A plug-in power supply is held in its bay by a latch inside its right wall, which is 0.8 mm thick. Datum: the wall's inner face, the front panel (y, rearwards) and the latch's mid-height (z).

The wall has 2.6 mm holes to hold the part at y 46.5, z +2.5 and at y 61.5, z −0.5, and two slots, y 6.5 to 17, from 5.4 to 8 mm above and below mid-height. The bay's edge stands at y 6.5; catch at least 2 mm of it beyond the wall's outer face, and let it ride over on the way in. The panel is notched 5.2 mm deep from the wall, 16 high.

A thumb pad goes on the front end, its middle plane 7.1 mm inboard of the wall, from y −12 forwards. The thumb pushes it inboard at y −20.5 with at most 15 N. A latched unit may be pulled with 100 N. The room ends at y 70. We need 300,000 a year.

Catch, spring and lever can be one piece, so this is a strip of half-hard 304 stainless, 15 x 0.8 mm, from a progressive die.

It bends from just ahead of the front rivet, 64.5 mm behind the thumb. Its stiffness there is 3 x 193,000 x 0.64 / 64.5³ = 1.4 N/mm. The two catches stand 2.3 mm out of the wall; drawing them flush takes about 5.8 mm at the pad, or 8 N, without preload.

The panel's notch stops the strip after 4.4 mm. The root then sees about 11.3 x 64.5 / 1.6 = 455 MPa without preload, too much for annealed 304.

A straight leaf only touches the wall. Half a degree of bow inboard takes 0.3 mm off its catches, which is all that they have to spare over 2 mm. So the strip has a kink of 1.5° toward the wall at y 42, which the rivets pull flat. The program draws the strip free, before it is riveted. Drawing the catches flush then takes about 6.4 mm and 11 N at the pad. At the stop it is about 14 N and 570 MPa, within the thumb's 15 N and the yield of half-hard 304, about 760 MPa.

The catches are folded up from the strip's edges, with reliefs at both ends. They are square to the front and ramped to the rear. The bay's edge bears on them outboard of the leaf, so a pull presses the leaf onto the wall.

In front, a crank with 1.2 mm radii brings the tongue to the pad's plane. The tongue is 11 mm wide, with a 4 mm hole that keys the pad.

CAD program (CadQuery, mm):

```python
"""Latch strip."""

import math

import cadquery as cq

T, R = 0.8, 0.8  # sheet, inside radius
B = T + R
RELIEF = 1.2
RIVET_D = 2.5
LATCH_Z, LATCH_W, LATCH_END, LATCH_FRONT, CRANK_R = 19, 15, 67, -12, 1.2
LATCH_CRANK = 7.5  # the pad stands close beside a C13 plug's body, which blocks its stroke
LATCH_RIVETS = [(46.5, 21.5), (61.5, 18.5)]
LATCH_SET, LATCH_SET_Y = 1.5, 42  # a kink, in degrees, that presses the leaf on the wall when the rivets pull it flat
CATCH_Y = 7
CATCH_L = 9.5
CATCH_OUT = 2.3
TONGUE_W, TONGUE_L = 11, 13

half, crank = LATCH_W / 2, CRANK_R + T
y = LATCH_FRONT - CRANK_R  # the tongue's root

# leaf, crank toward the inlet's mouth, and tongue, as one bent sheet
sheet = (
    cq.Workplane("XY", origin=(0, 0, -LATCH_W))
    .moveTo(0, LATCH_END)
    .lineTo(0, LATCH_FRONT + crank)
    .tangentArcPoint((-crank, -crank))
    .lineTo(crank - LATCH_CRANK, LATCH_FRONT)
    .tangentArcPoint((-CRANK_R, -CRANK_R))
    .lineTo(T - LATCH_CRANK, y - TONGUE_L)
    .lineTo(-LATCH_CRANK, y - TONGUE_L)
    .lineTo(-LATCH_CRANK, y)
    .tangentArcPoint((crank, crank))
    .lineTo(-crank, LATCH_FRONT + T)
    .tangentArcPoint((CRANK_R, CRANK_R))
    .lineTo(-T, LATCH_END)
    .close()
    .extrude(2 * LATCH_W)
)

# outline seen from the side, with the rivet holes and a hole that keys the pad
edge = [
    (LATCH_END, half - 1.5),
    (LATCH_END - 1.5, half),
    (y - 1, half),
    (y - 3, TONGUE_W / 2),
    (y - TONGUE_L, TONGUE_W / 2),
]
outline = (
    cq.Workplane("YZ", origin=(-2 * LATCH_CRANK, 0, 0))
    .polyline(edge + [(a, -b) for a, b in reversed(edge)])
    .close()
    .pushPoints([(a, z - LATCH_Z) for a, z in LATCH_RIVETS])
    .circle((RIVET_D + 0.1) / 2)
    .pushPoints([(y - 0.6 * TONGUE_L, 0)])
    .circle(4 / 2)
    .extrude(3 * LATCH_CRANK)
)

# room for the catches in the leaf's edges, with a relief at each end
catch_plane = cq.Workplane("YZ", origin=(-T, CATCH_Y + CATCH_L / 2, 0))
notches = (
    catch_plane.pushPoints([(0, -LATCH_W), (0, LATCH_W)])
    .rect(CATCH_L, 2 * (LATCH_W - half + B))
    .extrude(T)
)
reliefs = (
    catch_plane.rarray(CATCH_L + RELIEF, 2 * LATCH_W, 2, 2)
    .rect(RELIEF, 2 * (LATCH_W - half + B + T))
    .extrude(T)
    .edges("|X")
    .fillet(0.5)
)

# catches: square toward the aisle, a ramp toward the bay
s = math.sqrt(0.5)
bend = (
    cq.Workplane("XZ", origin=(0, CATCH_Y + CATCH_L, 0))
    .moveTo(-T, half - B)
    .threePointArc((R - B * s, half - B + B * s), (R, half))
    .lineTo(R, half - T)
    .threePointArc((R - R * s, half - B + R * s), (0, half - B))
    .close()
    .extrude(CATCH_L)
)
catch = (
    cq.Workplane("XY", origin=(0, 0, half - T))
    .polyline([
        (R, CATCH_Y),
        (T + CATCH_OUT, CATCH_Y),
        (T + CATCH_OUT, CATCH_Y + 1.2),
        (R, CATCH_Y + CATCH_L),
    ])
    .close()
    .extrude(T)
    .union(bend)
)

strip = (
    sheet.intersect(outline)
    .cut(notches)
    .cut(reliefs)
    .union(catch)
    .union(catch.mirror("XY"))
)

# the strip is drawn free: all that lies ahead of the kink is turned toward the wall
ahead = cq.Workplane("XY", origin=(0, LATCH_SET_Y - 50, 0)).box(100, 100, 100)
turned = strip.intersect(ahead).rotate((-T, LATCH_SET_Y, 0), (-T, LATCH_SET_Y, 1), LATCH_SET)

result = strip.cut(ahead).union(turned)
```
